The foot joins a small robot arm's cast pedestal to the user's bed. Measure from the waist axis, x right and y back, in mm.

- Bed: four M10 bolts at (±90, ±90). The user lines the arm up by a front edge 104 wide, at y = −112 and no higher than 7.
- Pedestal, on top: M6 threads 12 deep, six at radius 79 (22.5°, 157.5°, 202.5°, 247.5°, 292.5°, 337.5°) and two at (±60, 88). Two Ø6 pins stand 8 out of it at (±79, 0).
- A cable stand-off with an M4 thread sits on top at (0, 35).

Nothing may stand below the bed face. A crash stop can tip the arm with 600 N m or twist it with 850 N m. The shop is dry and dusty. We need 120 a year.

The foot is a flat plate with accurate holes, so I laser-cut it from S235, grind it and mill the seats. It is 210 square, which leaves 15 mm from each bed bolt's centre to the edge.

Thickness is 15 mm. In the worst tipping direction one corner bolt takes 600 / 0.255 = 2.4 kN. It acts about 54 mm outside the line of the pedestal screws, and the corner there is about 151 mm wide, or 129 without the pockets for two screw heads: 127 N m over 4,840 mm³ is 26 MPa.

The M6 heads sink 7 mm into the underside and leave 8 mm under each head. The M4 head sinks 5. One pedestal pin fits a Ø6.02 hole and centres the casting. The other enters a slot 8 long and only stops rotation, so the spacing of the two pins need not be exact. The front tongue stands out 7 mm and is milled down to 7 high.

The part in OpenSCAD (millimetres):

```openscad
// Foot.

$fn = 96;

eps = 0.01;
SLIDE = 0.02;
FOOT_SIDE = 210;
FOOT_THICK = 15;
FOOT_CORNER = 5;
FOOT_BOLTS = 180;
DATUM = [104, 7, 7];  // the datum tongue's width, reach and height
TONGUE_CORNER = 2;
TONGUE_ROOT = 4.5;
PEDESTAL_SCREW_R = 79;
FOOT_DOWEL_SLOT = [8, 9];  // length and depth: one dowel centres the pedestal in a hole of the foot, the other only clocks it in this slot
BASE_CLAMP_Y = 35;

// clearance holes
CLEAR_4 = 4.5;
CLEAR_6 = 6.6;
CLEAR_10 = 11;

function polar(r, angle) = [r * cos(angle), r * sin(angle)];

function corners(w, h) = [for (i = [-1, 1], j = [-1, 1]) [i * w / 2, j * h / 2]];

function mirrored(half) = concat(half, [for (i = [len(half) - 1 : -1 : 0]) [-half[i].x, half[i].y]]);

function arc(centre, r, from, to, steps = $fn / 4) =
    [for (i = [0 : steps]) centre + polar(r, from + (to - from) * i / steps)];

PEDESTAL_SCREWS = concat(
    [for (k = [0, 3, 4, 5, 6, 7]) polar(PEDESTAL_SCREW_R, 22.5 + 45 * k)],
    [[-60, 88], [60, 88]]);

module oblong(w, h, r) {
    offset(r = r) square([w - 2 * r, h - 2 * r], center = true);
}

// Through holes; sink is a counterbore (diameter, depth) in the underside.
module clearance(spots, d, sink = [0, 0]) {
    for (p = spots) translate([p.x, p.y, 0]) {
        translate([0, 0, -1]) cylinder(d = d, h = FOOT_THICK + 2);
        if (sink[0] > 0)
            translate([0, 0, -1]) cylinder(d = sink[0], h = sink[1] + 1);
    }
}

// The datum tongue, rooted 1 mm inside the plate.
module datum_tongue() {
    side = FOOT_SIDE / 2;
    wide = DATUM[0] / 2;
    half = concat(
        arc([wide - TONGUE_CORNER, -side - DATUM[1] + TONGUE_CORNER], TONGUE_CORNER, -90, 0),
        arc([wide + TONGUE_ROOT, -side - TONGUE_ROOT], TONGUE_ROOT, 180, 90),
        [[wide + TONGUE_ROOT, -side + 1]]);
    linear_extrude(DATUM[2]) polygon(mirrored(half));
}

difference() {
    union() {
        linear_extrude(FOOT_THICK) oblong(FOOT_SIDE, FOOT_SIDE, FOOT_CORNER);
        datum_tongue();
    }

    // bed bolts
    clearance(corners(FOOT_BOLTS, FOOT_BOLTS), CLEAR_10);

    // pedestal screws
    clearance(PEDESTAL_SCREWS, CLEAR_6, [11, 7]);

    // clamp screw
    clearance([[0, BASE_CLAMP_Y]], CLEAR_4, [8, 5]);

    // dowel
    clearance([[PEDESTAL_SCREW_R, 0]], 6 + SLIDE);

    // dowel slot
    translate([-PEDESTAL_SCREW_R, 0, FOOT_THICK - FOOT_DOWEL_SLOT[1]])
        linear_extrude(FOOT_DOWEL_SLOT[1] + eps)
            oblong(FOOT_DOWEL_SLOT[0], 6 + SLIDE, 3);
}
```
